- Hinge for a light flap that a water jet pushes open, in the outlet of a pool cleaner.
- Datum: outer face of the near cheek, along the hinge axis. The two plastic cheeks are 37.4 mm apart inside and 41.6 mm outside.
- Bores: 2.26 mm in the near cheek, with a small lead-in; 2.1 mm in the far one.
- The flap's bore is 2.2 mm in the middle and opens to 2.6 mm at the ends. It must swing freely through 80°.
- Plastic surrounds the bores to 3 mm from the axis.
- The jet pushes with 3 N at most, taken at mid-span.
- The pin is put in from one side only and must stay there without a clip.
- Always wet, with chlorine and some fine grit.
- Quantity: 60,000 a year.

One end has to hold the pin while the rest stays a loose hinge, so the pin has two diameters. Under the head a knurled neck of 2.3 mm presses into the near cheek's 2.26 mm bore. The shank is 2 mm, free in the flap and in the far cheek. Since the neck is the only tight part, the pin slides in easily until its last 2 mm.

With 3 N in the middle of 37.4 mm, the bending moment is 28 N mm and the stress 36 MPa, low for 316 stainless. The sag is about 0.02 mm, so the flap does not bind.

The pin is cold-headed from wire. Its head is 3.4 mm across and 0.7 mm high, which stops it at the cheek and stays on the plastic. The shank is 41.6 mm long and ends level with the far cheek, and a 1 mm taper helps it find the bores.

The part in CadQuery (millimetres):

```python
"""Flap pin."""

import cadquery as cq

FLAP_ROOM = 37.4
FLAP_PIN = 2
FLAP_PIN_L = 41.6
PIN_NECK = 0.3  # a hinge pin is so much thicker under its head, where it is pressed in


def pin_profile(d, length, grip):
    """Head, neck, shank and point; z = 0 lies under the head."""
    head, high, neck, r = 0.85 * d, d / 3, (d + PIN_NECK) / 2, d / 2
    return [(0, high), (head - 0.3, high), (head, high - 0.3), (head, 0), (neck, 0), (neck, 0.4 - grip), (r, -grip), (r, r - length), (0.6 * r, -length), (0, -length)]


FLAP_PIN_PROFILE = pin_profile(FLAP_PIN, FLAP_PIN_L, (FLAP_PIN_L - FLAP_ROOM) / 2)

result = cq.Workplane("XZ").polyline(FLAP_PIN_PROFILE).close().revolve(360, (0, 0, 0), (0, 1, 0))
```
